The core of a servo rotor is a stack of sheets 60 mm long, and this is the sheet. 600,000 are needed a year.

Neighbours:
- shaft, ground to 36 js5, with a key 10 wide whose top stands 21 from the axis
- sixteen magnets in eight rows, each 40° wide and 3.5 thick, glued on a diameter of 63.2
- stator with twelve poles

Requirements:
- The core stays tight on the shaft, and runs true enough for a gap of 0.6 mm to the stator.
- The magnets on the front half of the core stand 7.5° round from those on the rear half, to cancel cogging. One sheet must serve both halves.
- The magnets find their places without a jig.
- Peak torque is 44 N m.

One sheet can serve both halves if it is not symmetrical about its keyway. Eight small nibs on the rim space the magnets, and they stand 3.75° off the even position. With the front half of the stack turned over, they stand 3.75° off the other way, which makes the 7.5° without a second tool.

Cogging is not cancelled in full. It comes 24 times a turn, and 7.5° is half its period, which cancels the odd harmonics only. Magnets 40° wide leave the second: sin(48 × 20°) = -0.87. To cancel the even ones too, the magnets must be 37.5° wide, as sin(48 × 18.75°) = 0, and the nibs 3.9 mm. That costs about 2% of the torque per ampere.

The nibs are about 2.6 mm wide, 0.2 mm less than the gap between two magnets, and 0.8 mm high, so they stay well under the magnets' 3.5 mm.

The sheet is stamped from 0.5 mm M400-50A. Bore, keyway and rim are cut at one stroke, so they run true to each other. The bore is 35.95 ± 0.035 mm and grips the shaft by 0.009 mm at least. The core goes on hot: the tightest, which grips by 0.09 mm, slides only when it is over 210 K hotter than the shaft. The keyway is 10.04 mm wide and clears the key's top by 0.3 mm, so the key turns the core but does not push it off centre.

The model, in CadQuery:

```python
"""Rotor lamination. Its nibs stand half the stagger off places symmetrical about the keyway, and the front half of the stack is turned over."""

import math
import cadquery as cq

PLAY = 0.04  # of the key in its keyway
POLES = 12
SHEET = 0.5
MAGNET_ROWS = 8
MAGNET_ARC = 40
STAGGER = 360 / math.lcm(POLES, MAGNET_ROWS) / 2  # between the core's halves: half a period of the cogging, which cancels its odd harmonics and leaves the even ones
CORE_D, CORE_BORE, CORE_GRIP = 63.2, 36, 0.05
CORE_KEY, CORE_KEYWAY = (10, 8, 50), 5  # DIN 6885, and its depth in the shaft

nib = math.radians(360 / MAGNET_ROWS - MAGNET_ARC) * CORE_D / 2 - 0.2
# these space the magnets
nibs = (
    cq.Workplane("XY")
    .polarArray(CORE_D / 2, 180 / MAGNET_ROWS + STAGGER / 2, 360, MAGNET_ROWS)
    .rect(1.6, nib)
    .extrude(SHEET)
    .edges("|Z")
    .fillet(0.3)
)
keyway = (
    cq.Workplane("XY")
    .box(CORE_BORE / 2 + CORE_KEY[1] - CORE_KEYWAY + 0.3, CORE_KEY[0] + PLAY, SHEET, centered=(False, True, False))
    .edges("|Z")
    .fillet(0.3)
)
lamination = (
    cq.Workplane("XY")
    .circle(CORE_D / 2)
    .circle((CORE_BORE - CORE_GRIP) / 2)
    .extrude(SHEET)
    .union(nibs)
    .cut(keyway)
)

result = lamination
```
